- Front housing of a robot's plug-on controller. Everything slides in from behind.
- Datum: middle of its lower rear edge; x to the button's side, y up, z forward.
- Circuit board: x ±31.5, y 6.3 to 41.9, front face at z 7.4. Four 2.2 mm screws from behind at x ±22, y 21 and 38.3.
- Lamps: 3 mm, at x ±30, y 9, tips at z 16.5.
- USB socket: mouth 7.5 x 2.5 mm at x 32.25, y 23, z 8.65.
- Button: 5.2 mm, through the +x side at y 38.8, z 7.5, with a 6.6 mm flange inside.
- Base plate: 63 mm wide, y 4.8 to 6.0. Below it, studs 16 mm apart, four across and 4.5 mm high, must pass.
- Back cover: sunk 1.5 mm into the open rear, x ±31.8, y 0 to 42.3.
- Height available: 44.2 mm.
- Children lift the robot by it: about 5 N.
- 5,000 a year.

Since all contents come from behind, the housing is a tray open at the back: injection-moulded ABS, 1.5 mm walls, 1° of draft.

It measures 67 x 44 mm and is 16 mm deep at the shoulders, where the lamps look out through 3.2 mm holes. A middle panel, 56.6 mm wide, stands 4 mm further forward.

- **Board:** four 5 mm bosses reach back from the panel to z 7.4 and take the screws.
- **Side openings:** the button has a 5.6 mm hole, smaller than its flange, and the USB plug a 9 x 3.8 mm window. One slide forms both.
- **USB socket:** its mouth reaches about 0.4 mm into the side wall. A channel from the rear edge lets it slide in and leaves about 0.8 mm of wall.
- **Base plate:** rails above and below it, 0.05 mm clear in front and, through their draft, up to 0.2 mm at the rear, carry the robot's weight when it is lifted by the housing.
- **Studs:** the bottom is cut open to let four across pass.

The part in CadQuery (millimetres):

```python
"""Controller front."""

import math
import cadquery as cq

WALL = 1.5
DRAFT, HOUSING_DRAFT = 0.7, 1  # rails, bosses and USB channel; walls of the housing
HOUSING_SLOPE = math.tan(math.radians(HOUSING_DRAFT))
PLAY = 0.2
LEAD_IN = 0.3
PITCH = 16
STUD = 9.4
SOCKET_H = 4.8
PILOT = 1.75
BOSS_D = 5
BOARD_T = 1.6
CASE_Y, CASE_W, CASE_H, CASE_D, CASE_R = -20, 67, 44, 16, 3
PANEL_W, PANEL_D, PANEL_R = 56.6, 20, 2
LAMP_X = 30
LAMP_Y = 9
LAMP_D = 3
BUTTON_Y = 38.8
BUTTON_Z = 7.5
BUTTON_D = 5.2
USB_Y, USB_WINDOW = 23, (9, 3.8)
USB = (5, 7.5, 2.5)
USB_CHANNEL = 0.65
BASE_GRID, BASE_GRID_Y, BASE_T = (4, 3), -16, 1.2  # the stud places that the controller covers
BASE_FRONT_W = 52.8
BOTTOM_OPENING = 58.6
RAIL_X = 29.4
RAIL_T = 1.2
BASE_TOP = SOCKET_H + BASE_T
CASE_SCREWS = [(x, y) for x in (-22, 22) for y in (21, 38.3)]
MAIN_BOARD_Z = 5.8
MAIN_BOARD_TOP = MAIN_BOARD_Z + BOARD_T


def level(z):
    return cq.Workplane("XY", origin=(0, 0, z))


def pilot_holes(places, z, depth):
    """Pilot holes with a lead-in, from z upward."""
    holes = level(z).pushPoints(places).circle(PILOT / 2).extrude(depth, taper=DRAFT)
    lead_ins = level(z).pushPoints(places).circle(PILOT / 2 + LEAD_IN).extrude(2 * LEAD_IN, taper=45)
    return holes.union(lead_ins)


def case_form(wall):
    """The front shell's outer form, or the room that walls of that thickness leave in it."""
    side, panel = CASE_W / 2 - wall, PANEL_W / 2 - wall
    half = [
        (side, 0),
        (side - CASE_D * HOUSING_SLOPE, CASE_D - wall),
        (panel, CASE_D - wall),
        (panel - (PANEL_D - CASE_D) * HOUSING_SLOPE, PANEL_D - wall),
    ]
    ends = (
        cq.Workplane("XY")
        .center(0, CASE_H / 2)
        .rect(2 * CASE_W, CASE_H - 2 * wall)
        .extrude(PANEL_D + 1, taper=HOUSING_DRAFT)
    )
    return (
        cq.Workplane("XZ")
        .polyline(half + [(-x, z) for x, z in half[::-1]])
        .close()
        .extrude(-CASE_H)
        .edges("|Y")
        .edges(">Z")
        .fillet(PANEL_R - wall)
        .edges("|Y")
        .filter(lambda e: abs(e.Center().x) > PANEL_W / 2 + 1 and e.Center().z > 1)
        .fillet(CASE_R - wall)
        .intersect(ends)
    )


def front_opening():
    """The opening in the front shell's bottom. It clears four studs across, with the facets of the outer two."""
    stud_x = (BASE_GRID[0] - 1) / 2 * PITCH
    stud_depth = CASE_Y - BASE_GRID_Y + (BASE_GRID[1] - 1) / 2 * PITCH
    facet = stud_x + stud_depth + (STUD / 2 + PLAY) * math.sqrt(2)
    side, panel = BOTTOM_OPENING / 2 - PLAY, BASE_FRONT_W / 2 + PLAY / 2
    half = [
        (side + PLAY, 0),
        (side, facet - side),
        (panel, facet - panel),
        (panel - PLAY / 4, PANEL_D - WALL - PLAY),
    ]
    return (
        cq.Workplane("XZ", origin=(0, -WALL, 0))
        .polyline(half + [(-x, z) for x, z in half[::-1]])
        .close()
        .extrude(-WALL - SOCKET_H + PLAY / 2)
    )


def ledge_relief():
    """The front shell's bottom stops short of its rim, to let the back in."""
    return (
        cq.Workplane("XY")
        .center(0, WALL / 2)
        .rect(CASE_W - 2 * WALL - PLAY / 2, 3 * WALL)
        .extrude(WALL + PLAY / 2)
    )


def usb_channel():
    x0, x1 = CASE_W / 2 - 2 * WALL, CASE_W / 2 - WALL + USB_CHANNEL
    return (
        cq.Workplane("XY")
        .center((x0 + x1) / 2, USB_Y)
        .rect(x1 - x0, USB_WINDOW[0] + 2 * PLAY)
        .extrude(MAIN_BOARD_TOP + USB_WINDOW[1], taper=DRAFT)
    )


inner_face, root = PANEL_D - WALL, CASE_D - WALL + PLAY
front = (
    case_form(0)
    .cut(case_form(WALL))
    .cut(front_opening())
    .cut(ledge_relief())
    .cut(usb_channel())
)

# rails under and over the base
rail_end = CASE_W / 2 - RAIL_T
for foot, end in (
    (SOCKET_H - PLAY / 4 - RAIL_T, WALL + PLAY),
    (BASE_TOP + PLAY / 4, MAIN_BOARD_TOP + PLAY),
):
    rails = (
        level(root)
        .pushPoints([(side * (RAIL_X + rail_end) / 2, foot + RAIL_T / 2) for side in (-1, 1)])
        .rect(rail_end - RAIL_X, RAIL_T)
        .extrude(end - root, taper=DRAFT)
    )
    front = front.union(rails)

# screw bosses
bosses = (
    level(inner_face)
    .pushPoints(CASE_SCREWS)
    .circle(BOSS_D / 2)
    .extrude(MAIN_BOARD_TOP - inner_face, taper=DRAFT)
)
front = front.union(bosses).cut(
    pilot_holes(CASE_SCREWS, MAIN_BOARD_TOP, inner_face - MAIN_BOARD_TOP - WALL)
)

lamps = (
    level(CASE_D)
    .pushPoints([(-LAMP_X, LAMP_Y), (LAMP_X, LAMP_Y)])
    .circle((LAMP_D + PLAY) / 2)
    .extrude(-2 * WALL)
)
button = (
    cq.Workplane("YZ", origin=(CASE_W / 2, BUTTON_Y, BUTTON_Z))
    .circle(BUTTON_D / 2 + PLAY)
    .extrude(-2 * WALL)
)
usb_window = (
    cq.Workplane("YZ", origin=(CASE_W / 2, USB_Y, MAIN_BOARD_TOP + USB[2] / 2))
    .rect(*USB_WINDOW)
    .extrude(-2 * WALL)
    .edges("|X")
    .fillet(1)
)

result = front.cut(lamps).cut(button).cut(usb_window)
```
